Two gears set the cutting height of a lawn robot. They need something that keeps them in their place and gives the smaller one its bearing.

Datum: axis of the large gear, with z = 0 at the top faces of both gears' teeth.
- Large gear: 112 mm over its teeth; a sleeve of 93 mm rises from it and turns
- Pinion: 72 mm away at 106°, 40 mm over its teeth; its round hub, 15 mm falling to 14.7, rises to z 15
- Screw bosses: three, for 2.9 mm screws, tops at z 0.4, radius 62, at 60°, 152° and 286°
- Both gears must turn freely by hand but not lift out of mesh
- Sideways push of the pinion: up to 60 N in use, 300 N if the large gear jams
- Dry, some dust
- 20,000 a year

The bosses already stand 0.4 mm above the gears, so a flat plate on them gives the gears their running clearance with nothing to adjust. The plate is a ring 2.6 mm thick. It runs from radius 47.4, clear of the turning sleeve, to 59, just past the teeth. A round lobe of radius 23 covers the pinion.

The pinion's bearing is a boss 20 mm across. Its bore widens downward from 15.1 to 15.3 mm, as the hub does, which leaves 0.35 mm of play all the way. It reaches 11 mm above the plate's underside, so 300 N presses with a mean of 300 / (15.1 × 11) = 1.8 MPa. The push comes at the teeth, though, which are 8 mm wide: 9.9 mm below the middle of the bearing. That raises the pressure at the bore's lower edge to about 1.8 × (1 + 6 × 9.9 / 11) = 12 MPa, which PA6-GF30 still bears easily; the 60 N of normal use make 2.3 MPa. The length keeps the pinion within 2° of upright.

A ring this thin would twist between three screws, so a collar 5.4 mm high stands along its inner edge. PA6-GF30 adds stiffness and serves as the bearing material at hand speed. Where boss and collar meet the plate the corners have a 1.2 mm radius. It moulds in a plain two-plate tool.

The part in FreeCAD (millimetres):

```python
"""Gear cover. Holds both gears down and is the pinion's bearing. The large gear's axis is the z axis; the brief's z = 0 lies at z = 119 here."""

import math
import FreeCAD as App
import Part
from FreeCAD import Vector

INSIDE_R = 1.2
FINE_DRAFT = 0.01  # on ribs, bosses and guides
MODULE, PINION_TEETH, RING_TEETH = 2, 18, 54
SPINDLE_BEARING = -74  # direction from the pinion's axis to the large gear's
CENTRES = MODULE * (PINION_TEETH + RING_TEETH) / 2
SMALL_CLEAR = 3.3
GEAR_Z = 111
GEAR_WIDTH = 8
GEAR_COVER_SCREWS = [(62, a) for a in (60, 152, 286)]


def polar(r, angle):
    return r * math.cos(math.radians(angle)), r * math.sin(math.radians(angle))


def turned(profile):
    """The profile (radius, z) revolved about the z axis."""
    points = [Vector(r, 0, z) for r, z in profile]
    face = Part.Face(Part.makePolygon(points + points[:1]))
    return face.revolve(Vector(0, 0, 0), Vector(0, 0, 1), 360)


def peg(at, d, tip, root, draft=FINE_DRAFT):
    """A boss or core pin, d across at z = tip and wider toward z = root, which is below."""
    return Part.makeCone(d / 2 + draft * (tip - root), d / 2, tip - root, Vector(*at, root))


def pin(at, d, z0, z1):
    return Part.makeCylinder(d / 2, z1 - z0, Vector(*at, z0))


def inner_edges(shape, z):
    """The edges round all that stands on, or passes through, the level faces at that height."""
    return [
        edge
        for face in shape.Faces
        if isinstance(face.Surface, Part.Plane) and abs(face.CenterOfMass.z - z) < 0.01
        for wire in face.Wires
        if not wire.isSame(face.OuterWire)
        for edge in wire.Edges
    ]


foot, pinion = GEAR_Z + GEAR_WIDTH + 0.4, polar(CENTRES, SPINDLE_BEARING + 180)
screws = [polar(r, angle) for r, angle in GEAR_COVER_SCREWS]

cover = pin((0, 0), 2 * 59, foot, foot + 2.6)
cover = cover.multiFuse([pin(pinion, 2 * 23, foot, foot + 2.6)] + [pin(at, 2 * 6, foot, foot + 2.6) for at in screws])
cover = cover.cut(pin((0, 0), 2 * 47.4, foot - 1, foot + 4)).removeSplitter()

boss = peg(pinion, 20, foot + 11, foot + 2.6)
rib = turned([(47.4, foot + 2.6), (49.6, foot + 2.6), (49.5, foot + 8), (47.5, foot + 8)])
cover = cover.multiFuse([boss, rib]).removeSplitter()
cover = cover.makeFillet(INSIDE_R, inner_edges(cover, foot + 2.6))

cover = cover.cut(peg(pinion, 15.1, foot + 12, foot - 1))
for at in screws:
    cover = cover.cut(pin(at, SMALL_CLEAR, foot - 1, foot + 4))

result = cover
Part.show(result)
```
